This is the body of a 29 g indoor quadcopter; everything else mounts on it. Datum: craft centre, floor at z = 0, nose toward -x. 100,000 a year.

- Four motors, cans 7.0 × 16.5 mm, axes at (±23, ±23), lower rims at z = 3.6, put in from above.
- Propellers 31 mm across, from z = 21.7 up. A flat wall must not reach them.
- Cell 24 × 16 × 7 mm, 5.2 g, centred with its underside at z = 10.4. It swells to 16.5 × 7.5 and slides in from the tail by hand.
- Circuit board on four grommets, 2.4 bore, undersides at z = 22.4, 18.03 from the centre on both axes; screws 1.2 × 4.
- Leads: two of 0.5 mm from under each motor, running inward side by side at z = 16.1 and up to the board; two of 1.5 mm for power, from the board out at the tail at z = 24.55, y = ±3.1.
- Canopy skirts, inner faces at y = ±21.4, with holes 1.9 wide from z = 22.15 to 24.55.
- Nose lens with two barbed arms, 6.9 over their outer faces, at z = 17.9 to 19.2, gripping a 0.9 wall at x = -12.9 to -12.
- Survives a 1.5 m drop and a wall at 3 m/s.

Every knock passes through this part, so I make it one piece without joints, injection moulded in PP, which bends before it cracks. General walls are 0.75 mm to save weight.

Each propeller gets a duct of 32.8 mm bore, 0.9 mm off the blade tips, with a 36.7 mm lip that meets the wall first. Three struts carry the motor holder. Four crush ribs leave 6.8 mm for the 7.0 mm can, so it presses in without glue, and the holder runs down into a U-shaped foot.

The cell lies on two straps. Roof leaves press on it, a front wall takes its weight in a nose-first hit, and a sprung catch closes the tail. The lens latches in a 7 mm gap in the top of that wall.

Posts with 2.4 mm spigots centre the grommets, and their screw holes are blind. The mould opens along the motor axes; only the two 1.7 mm canopy pegs need slides. The pegs slope on top so that the skirts ride over them.

CAD program (build123d, mm):

```python
"""Frame."""

import functools
import math
from build123d import *

DRAFT = 0.6
LEAN = math.tan(math.radians(DRAFT))
WALL = 0.75
ROTOR = 23
DUCT_Z, LIP_Z, LIP_TOP = 17.9, 25.8, 26.2
DUCT_BORE_R, LIP_R, FLARE_Z = 16.4, 18.35, 24.3
LIP_PAD_D, LIP_PAD_R = 1.3, 17.55
STRUT_ANGLES = (108, -128)
STRUT_W, STRUT_TOP, STRUT_END_TOP = 0.8, 20.4, 19.7
STRUT_PAD_D, STRUT_PAD_R, STRUT_PAD_H = 1.6, 11.9, 0.4
BEAM_W, BEAM_Z, BEAM_END = 0.9, 15.6, 20.2
BUTTRESS_R, BUTTRESS_TOP = 15, 21.6
CLIP_FROM, CLIP_TO, CLIP_Z, CLIP_SLOT = 6.2, 10.8, 14.4, 1.1
SLEEVE_R, SLEEVE_TOP = 4.42, 20.6
SLEEVE_Z = 13.5
FOOT_W, FOOT_R, FOOT_EDGE, FOOT_INNER_R, FOOT_FLOOR = 3.7, 4.5, 0.9, 2.75, 1
MOTOR_Z = 3.6
FOOT_GRIP, CRUSH, BORE_DRAFT, CRUSH_RIB_R, CRUSH_RIBS = 0.08, 0.2, 1, 0.4, 4
BAY_Y, BAY_Z, CRADLE_Y = 8.35, 10.4, 9.1  # takes a 24 x 16 x 7 cell, up to 16.5 x 7.5 when it has swollen
STRAP_FROM, STRAP_TO, STRAP_Z = 2.3, 4.9, 9.7
CRADLE_ARCH_Z, CRADLE_TOP = 13.6, 19
LEAF_FROM, LEAF_TO, SHOE_W, SHOE_LAND, CELL_GRIP = 5.4, 10.4, 4, 1.2, 0.15
CATCH_DEPTH, CATCH_RAMP, CATCH_BITE, CATCH_LAND, CATCH_END = 1, 50, 0.6, 0.4, 14.6
END_STOP_T, LATCH_GAP = 0.9, 7
BRIDGE_Z, END_BRIDGE_X, SIDE_BRIDGE_Y = 20.2, 23.5, 21.3
NOTCH_W, NOTCH_FLOOR_W, NOTCH_Z = 9.4, 8.6, 22
PEG_D, PEG_Z = 1.7, 23.1
PEG_END, PEG_RAMP = 22.8, 40
POST_D, POST_Z, SPIGOT_D, PILOT_D, WEB_W, DECK_FROM = 3.8, 18.6, 2.4, 1, 4.4, 15
BOARD_T = 0.8
BOARD_Z = 23
BOARD_PATTERN = 25.5
POST_R = BOARD_PATTERN / math.sqrt(2)
GROMMET_LIP = 0.6
GROMMET_SQUEEZE = 0.2
POST_TOP = BOARD_Z - GROMMET_LIP
SCREW_SEAT = BOARD_Z + BOARD_T + GROMMET_LIP - GROMMET_SQUEEZE
SCREW_D = 1.2
CAN_D = 7
ROTORS = {"front left": (-ROTOR, -ROTOR, 45, -1, 35), "front right": (-ROTOR, ROTOR, 315, 1, 23), "rear right": (ROTOR, ROTOR, 225, -1, 68), "rear left": (ROTOR, -ROTOR, 135, 1, 2)}
WING_Y = 22.15
SKIRT_PLAY = 0.1
CELL_L = 24
CELL_H = 7
CELL_FRONT = -CELL_L / 2
LATCH_H = 1.3


def rib(x0, x1, y0, y1, base, tip):
    """A block that has its full size at the height base and is drafted toward the height tip."""
    with BuildPart() as block:
        with BuildSketch(Plane.XY.offset(base)), Locations(((x0 + x1) / 2, (y0 + y1) / 2)):
            Rectangle(x1 - x0, y1 - y0)
        with BuildSketch(Plane.XY.offset(tip)), Locations(((x0 + x1) / 2, (y0 + y1) / 2)):
            Rectangle(x1 - x0 - 2 * LEAN * abs(tip - base), y1 - y0 - 2 * LEAN * abs(tip - base))
        loft()
    return block.part


def turned(points):
    """A solid of revolution about z through (radius, z) points."""
    with BuildPart() as solid:
        with BuildSketch(Plane.XZ):
            Polygon(*points, align=None)
        revolve(axis=Axis.Z)
    return solid.part


def plate(outline, y0, y1):
    """An (x, z) outline, extruded from y0 to y1."""
    with BuildPart() as solid:
        with BuildSketch(Plane.XZ.offset(-y0)):
            Polygon(*outline, align=None)
        extrude(amount=y1 - y0, dir=(0, 1, 0))
    return solid.part


def lip_shadow():
    """The room under a duct's lip, which only the lower mould half can reach."""
    return turned([(0, STRAP_Z - 1), (LIP_R + 0.05 + LEAN * (LIP_Z - STRAP_Z + 1), STRAP_Z - 1), (LIP_R + 0.05, LIP_Z), (0, LIP_Z)])


def duct_room():
    """A duct's inside, out to the middle of its wall."""
    return turned([(0, DUCT_Z), (DUCT_BORE_R + WALL / 2, DUCT_Z), (DUCT_BORE_R + WALL / 2, FLARE_Z), (LIP_R - 0.5, LIP_Z), (LIP_R - 0.5, LIP_Z + 1), (0, LIP_Z + 1)])


def motor_room():
    """The motor's seat: a drafted bore with tapered crush ribs, and the hollow for the leads under its ledge."""
    grip_r = (CAN_D - FOOT_GRIP) / 2
    low_r = grip_r + LEAN * (SLEEVE_Z - MOTOR_Z)
    top_r = low_r + math.tan(math.radians(BORE_DRAFT)) * (SLEEVE_TOP - SLEEVE_Z)
    with BuildPart() as room:
        with BuildSketch(Plane.YZ), Locations((0, MOTOR_Z)):
            Ellipse(FOOT_INNER_R, MOTOR_Z - FOOT_FLOOR)
        extrude(amount=FOOT_W / 2 + 0.15, both=True)
        add(turned([(0, MOTOR_Z), (grip_r, MOTOR_Z), (low_r, SLEEVE_Z), (top_r, SLEEVE_TOP), (top_r, SLEEVE_TOP + 1), (0, SLEEVE_TOP + 1)]))
        with PolarLocations((CAN_D - CRUSH) / 2 + CRUSH_RIB_R, CRUSH_RIBS, start_angle=45):
            add(turned([(0, MOTOR_Z - 1), (CRUSH_RIB_R, MOTOR_Z - 1), (CRUSH_RIB_R, DUCT_Z), (0.08, SLEEVE_TOP - 0.4), (0, SLEEVE_TOP - 0.4)]), mode=Mode.SUBTRACT)
    return room.part


def strut(width):
    """A strut from the holder to the duct's wall; its top falls outward."""
    end = DUCT_BORE_R + WALL / 2
    with BuildPart() as bar:
        add(rib(SLEEVE_R - 0.5, end, -width / 2, width / 2, DUCT_Z, SLEEVE_TOP))
        add(plate([(0, STRUT_TOP), (SLEEVE_R, STRUT_TOP), (end + 1, STRUT_END_TOP), (end + 1, LIP_Z), (0, LIP_Z)], -1, 1), mode=Mode.SUBTRACT)
    return bar.part


@functools.cache
def duct():
    """One duct with its struts, motor holder and foot."""
    outer_r, rise = DUCT_BORE_R + WALL, LEAN * (FLARE_Z - DUCT_Z)
    sleeve_r = lambda z: SLEEVE_R - LEAN * abs(z - DUCT_Z)
    clip_y = -BEAM_W / 2 - CLIP_SLOT
    with BuildPart() as foot:
        with BuildSketch(Plane.YZ), Locations((0, SLEEVE_TOP / 2)):
            SlotOverall(SLEEVE_TOP, 2 * FOOT_R, rotation=90)
        extrude(amount=FOOT_W, both=True)
        with BuildSketch(Plane.XZ) as side:
            Polygon((-FOOT_W / 2 - LEAN * SLEEVE_Z, SLEEVE_Z), (-FOOT_W / 2, -0.05), (FOOT_W / 2, -0.05), (FOOT_W / 2 + LEAN * SLEEVE_Z, SLEEVE_Z), align=None)
            fillet(side.vertices().sort_by(Axis.Y)[:2], FOOT_EDGE)
        extrude(amount=FOOT_R + 1, both=True, mode=Mode.INTERSECT)
        add(turned([(0, -1), (sleeve_r(-1), -1), (sleeve_r(SLEEVE_Z), SLEEVE_Z), (0, SLEEVE_Z)]), mode=Mode.INTERSECT)
    with BuildPart() as pillar:
        add(rib(DUCT_BORE_R, LIP_R + 1, -BEAM_W / 2 - 0.1, BEAM_W / 2 + 0.1, LIP_Z, DUCT_Z))
        add(lip_shadow(), mode=Mode.INTERSECT)
        add(duct_room(), mode=Mode.SUBTRACT)
    with BuildPart() as unit:
        with BuildSketch(Plane.XZ):
            with BuildLine():
                Polyline((DUCT_BORE_R + rise, FLARE_Z), (DUCT_BORE_R, DUCT_Z), (outer_r, DUCT_Z), (outer_r + rise, FLARE_Z))
                RadiusArc((outer_r + rise, FLARE_Z), (LIP_R - 0.3, LIP_Z - 0.4), 1.3)
                RadiusArc((LIP_R - 0.3, LIP_Z - 0.4), (LIP_R, LIP_Z), -0.45)
                RadiusArc((LIP_R, LIP_Z), (LIP_R - 0.5, LIP_TOP), -0.45)
                RadiusArc((LIP_R - 0.5, LIP_TOP), (DUCT_BORE_R + rise, FLARE_Z), -2.05)
            make_face()
        revolve(axis=Axis.Z)
        add(turned([(0, SLEEVE_Z), (sleeve_r(SLEEVE_Z), SLEEVE_Z), (SLEEVE_R, DUCT_Z), (sleeve_r(SLEEVE_TOP), SLEEVE_TOP), (0, SLEEVE_TOP)]))
        add(foot.part)
        gusset = plate([(SLEEVE_R - 0.5, DUCT_Z + 0.3), (SLEEVE_R + 1.4, DUCT_Z + 0.3), (SLEEVE_R - 0.5, BEAM_Z - 0.6)], -WALL / 2, WALL / 2)
        for angle in STRUT_ANGLES:
            add([Rot(Z=angle) * strut(STRUT_W), Rot(Z=angle) * gusset])
            add(Rot(Z=angle) * Pos(STRUT_PAD_R, 0, DUCT_Z) * turned([(0, -STRUT_PAD_H), (STRUT_PAD_D / 2 - 0.1, -STRUT_PAD_H), (STRUT_PAD_D / 2, 0), (STRUT_W / 2 - 0.05, WALL), (0, WALL)]))
        # The main strut runs on under the duct to the cradle; the motor's leads lie in a clip at its side
        add([strut(BEAM_W), pillar.part])
        add(rib(BUTTRESS_R, DUCT_BORE_R + WALL / 2, -BEAM_W / 2 - 0.1, BEAM_W / 2 + 0.1, DUCT_Z, BUTTRESS_TOP))
        add(rib(SLEEVE_R - 0.5, BEAM_END, -BEAM_W / 2, BEAM_W / 2, DUCT_Z, BEAM_Z))
        add(rib(CLIP_FROM, CLIP_TO, clip_y - WALL, 0, DUCT_Z, DUCT_Z + WALL))
        add(rib(CLIP_FROM, CLIP_TO, clip_y - WALL, clip_y, DUCT_Z, CLIP_Z))
        for angle in (20, *STRUT_ANGLES):
            add(Rot(Z=angle) * Pos(LIP_PAD_R, 0) * turned([(0, LIP_Z - 0.2), (LIP_PAD_D / 2, LIP_Z - 0.2), (LIP_PAD_D / 2 - 0.05, LIP_TOP + 0.1), (0, LIP_TOP + 0.1)]))
        add(motor_room(), mode=Mode.SUBTRACT)
    return unit.part


def bridge(reach, web_from, web_w):
    """Half of the wall between two ducts at x = reach, with the web for the post that carries the flight board."""
    lean = LEAN * (LIP_Z - BRIDGE_Z)
    with BuildPart() as pillar:
        add(rib(reach - WALL - 0.25, reach - 0.3, 3, 8, LIP_Z, BRIDGE_Z))
        add(Pos(ROTOR, ROTOR) * lip_shadow(), mode=Mode.INTERSECT)
    with BuildPart() as half:
        add(plate([(reach - lean, BRIDGE_Z), (reach, LIP_Z), (reach - WALL, LIP_Z), (reach - WALL - lean, BRIDGE_Z)], 0, 8))
        add(pillar.part)
        add(Pos(ROTOR, ROTOR) * duct_room(), mode=Mode.SUBTRACT)
        add(plate([(web_from, BRIDGE_Z), (reach - WALL / 2, BRIDGE_Z), (reach - WALL / 2, BRIDGE_Z + WALL), (web_from, BRIDGE_Z + WALL)], 0, web_w / 2))
    return half.part


def notch():
    """The opening in an end bridge: the status lamps shine through it, and at the rear the power lead leaves by it."""
    with BuildPart() as gap:
        with BuildSketch(Plane.YZ.offset(END_BRIDGE_X - 1.5)):
            Polygon((-NOTCH_FLOOR_W / 2, NOTCH_Z), (NOTCH_FLOOR_W / 2, NOTCH_Z), (NOTCH_W / 2, LIP_Z + 1), (-NOTCH_W / 2, LIP_Z + 1), align=None)
        extrude(amount=1.6)
    return gap.part


def bay():
    """The room for the cell between the cradle's roof leaves, which the upper mould half forms."""
    with BuildPart() as room:
        with BuildSketch(Plane.YZ):
            Polygon((-BAY_Y + LEAN * (DUCT_Z - BAY_Z), BAY_Z), (BAY_Y - LEAN * (DUCT_Z - BAY_Z), BAY_Z), (BAY_Y, DUCT_Z), (-BAY_Y, DUCT_Z), align=None)
        extrude(amount=LEAF_FROM, both=True)
    return room.part


def shoe():
    """Half of the shoe under a roof leaf, with a ramp at each end; it is drawn as moulded, and the cell lifts it by CELL_GRIP."""
    middle, sole = (LEAF_FROM + LEAF_TO) / 2, BAY_Z + CELL_H - CELL_GRIP
    return plate([(LEAF_FROM, DUCT_Z), (middle - SHOE_LAND / 2, sole), (middle + SHOE_LAND / 2, sole), (LEAF_TO, DUCT_Z)], 0, SHOE_W / 2)


def cell_catch():
    """A tongue from the rear leaf, with a hump behind the cell, whose front ramp pushes the cell down and against the end stop.
    It gives 3 N a millimetre: a cell of 6.8 to 7.5 mm comes out with 4 to 14 N."""
    top, run = BAY_Z + CELL_H, 1 / math.tan(math.radians(CATCH_RAMP))
    ramp = lambda z: CELL_FRONT + CELL_L - CATCH_BITE + (top - z) * run
    sole = top - CATCH_DEPTH
    outline = [(LEAF_TO - 0.5, DUCT_Z), (ramp(DUCT_Z), DUCT_Z), (ramp(sole), sole), (ramp(sole) + CATCH_LAND, sole), (CATCH_END, DUCT_Z), (CATCH_END, DUCT_Z + WALL), (LEAF_TO - 0.5, DUCT_Z + WALL)]
    return plate(outline, -SHOE_W / 2, SHOE_W / 2)


def cradle():
    """A quarter of the cell's cradle: side wall, strap, and the roof leaf that presses the cell down on the straps."""
    end = ROTOR - 9
    side = [(0, CRADLE_ARCH_Z), (STRAP_FROM - 0.05, CRADLE_ARCH_Z), (STRAP_FROM, STRAP_Z), (STRAP_TO - 0.05, STRAP_Z), (STRAP_TO, 14), (7, 15.3), (10, BEAM_Z - 0.1), (12.4, DUCT_Z), (0, DUCT_Z)]
    with BuildPart() as pillar:
        add(rib(9, end + 1, BAY_Y - 0.1, CRADLE_Y + 0.1, LIP_Z, DUCT_Z))
        add(Pos(ROTOR, ROTOR) * lip_shadow(), mode=Mode.INTERSECT)
    with BuildPart() as quarter:
        add(plate(side, 0, CRADLE_Y + 1))
        add(rib(-end - 1, end + 1, -CRADLE_Y, CRADLE_Y, DUCT_Z, STRAP_Z - 1), mode=Mode.INTERSECT)
        add(bay(), mode=Mode.SUBTRACT)
        add(plate([(LEAF_FROM, BAY_Z), (end + 1, BAY_Z), (end + 1, DUCT_Z), (LEAF_FROM, DUCT_Z)], -1, BAY_Y), mode=Mode.SUBTRACT)
        add(split(rib(-end, end, BAY_Y, CRADLE_Y, DUCT_Z, CRADLE_TOP), Plane.YZ, mode=Mode.PRIVATE))
        add(plate([(LEAF_FROM, DUCT_Z), (LEAF_TO, DUCT_Z), (LEAF_TO, DUCT_Z + WALL), (LEAF_FROM, DUCT_Z + WALL)], 0, BAY_Y + 0.1))
        add(shoe())
        add(pillar.part)
        add(Pos(ROTOR, ROTOR) * duct_room(), mode=Mode.SUBTRACT)
    return quarter.part


def end_stop():
    """The wall across the cradle's front, which takes the cell's weight in a crash, and the side walls that carry it.
    The lens latches in the gap in its top."""
    front = CELL_FRONT - END_STOP_T
    with BuildPart() as pillar:
        add(rib(front, CELL_FRONT, BAY_Y - 1.2, BAY_Y + 0.1, LIP_Z, DUCT_Z))
        add(Pos(-ROTOR, ROTOR) * lip_shadow(), mode=Mode.INTERSECT)
    with BuildPart() as stop:
        add(rib(front, CELL_FRONT, -CRADLE_Y, CRADLE_Y, DUCT_Z, CRADLE_ARCH_Z))
        add(rib(front, -STRAP_TO + 0.5, BAY_Y, CRADLE_Y, DUCT_Z, CRADLE_ARCH_Z))
        add(plate([(front, DUCT_Z), (CELL_FRONT, DUCT_Z), (CELL_FRONT, DUCT_Z + LATCH_H), (front, DUCT_Z + LATCH_H)], LATCH_GAP / 2, BAY_Y + 0.1))
        add(pillar.part)
        mirror(about=Plane.XZ)
    return stop.part


def post_places():
    return [(POST_R * math.cos(a), POST_R * math.sin(a)) for a in (0, math.pi / 2, math.pi, 3 * math.pi / 2)]


def post():
    """The grommet sits on the post's shoulder, and the screw's head seats on the spigot that runs through it."""
    foot, spigot = SPIGOT_D / 2 + 0.1, SPIGOT_D / 2
    return turned([(0, POST_Z), (foot - 0.03, POST_Z), (foot, BRIDGE_Z), (POST_D / 2 + 0.03, BRIDGE_Z), (POST_D / 2, POST_TOP), (spigot, POST_TOP),
                   (spigot - 0.02, SCREW_SEAT - 0.3), (spigot - 0.15, SCREW_SEAT), (0, SCREW_SEAT)])


def pilot_hole():
    """Blind, so that no screw's point faces the cell."""
    floor = POST_Z + WALL
    return turned([(0, floor), (PILOT_D / 2 - 0.04, floor), (PILOT_D / 2 + 0.01, SCREW_SEAT - 0.25), (SCREW_D / 2 + 0.03, SCREW_SEAT), (0, SCREW_SEAT)])


def peg():
    """A canopy peg on the side bridge at +y: the skirt slides down the ramp on its top, and its tapered end lets the hole go."""
    root, r = SIDE_BRIDGE_Y - WALL / 2, PEG_D / 2
    with BuildPart() as stud:
        add(Pos(0, 0, PEG_Z) * Rot(X=-90) * turned([(0, root), (r, root), (r - 0.02, WING_Y), (r - 0.3, PEG_END), (0, PEG_END)]))
        split(bisect_by=Plane((0, SIDE_BRIDGE_Y + 2 * SKIRT_PLAY, PEG_Z + r), z_dir=Vector(0, 0, 1).rotate(Axis.X, -PEG_RAMP)), keep=Keep.BOTTOM)
    return stud.part


@functools.cache
def make_frame():
    with BuildPart() as frame:
        add(Pos(ROTOR, ROTOR) * Rot(Z=ROTORS["rear right"][2]) * duct())
        add(cradle())
        add(bridge(END_BRIDGE_X, DECK_FROM, NOTCH_FLOOR_W) - notch())
        add(bridge(SIDE_BRIDGE_Y, POST_R, WEB_W).mirror(Plane((0, 0, 0), z_dir=(1, -1, 0))))
        mirror(about=Plane.XZ)
        mirror(about=Plane.YZ)
        add([end_stop(), cell_catch()])
        add([Pos(*place) * post() for place in post_places()])
        with PolarLocations(0, 2):
            add([peg(), rib(-WEB_W / 3, WEB_W / 3, POST_R, SIDE_BRIDGE_Y - WALL / 2, BRIDGE_Z, POST_TOP - 0.3)])
        add([Pos(*place) * pilot_hole() for place in post_places()], mode=Mode.SUBTRACT)
    return frame.part


result = make_frame()
```
